Two of these per robot, twelve a year. Each one clamps the main circuit board down on a post and gives the robot's cover a seat to screw to.

Measured from the board's top face: the post's M4 stud comes up through a 4.3 mm hole and ends at 6.8 mm. The cover's seat must be at 16 mm, and its M4 screw comes from above. The cover is light, but it gets knocked in play and comes off often. Parts on the board leave a circle of about 10 mm free round the stud.

One piece can be both nut and standoff: a 16 mm aluminium sleeve with an M4 thread right through. The stud takes the lower 6.8 mm and leaves 9.2 mm of thread for the cover's screw, more than two diameters, which suits aluminium that is screwed often.

I make it 8 mm across. That stays within the free circle and leaves a ring of 28 mm² on the board around the 4.3 mm hole, inside the chamfer. It also leaves a 2 mm wall round the thread.

It is turned and tapped in one clamping, so both ends are square to the thread and the board is pressed evenly. Chamfers of 0.3 mm keep the rim from cutting the board's lacquer. There are no flats; it is tightened with soft-jawed pliers. The stud gets medium threadlocker first, or the sleeve could come off with the cover's screw and leave the board loose.

The model, in CadQuery:

```python
"""Top spacer."""

import cadquery as cq

SPACER_D = 8
TOP_SPACER_L = 16

bore = 4
edge = 0.3

result = (
    cq.Workplane("XY")
    .circle(SPACER_D / 2)
    .extrude(TOP_SPACER_L)
    .faces("<Z or >Z")
    .edges()
    .chamfer(edge)
    .faces(">Z")
    .workplane()
    .hole(bore)
)
```
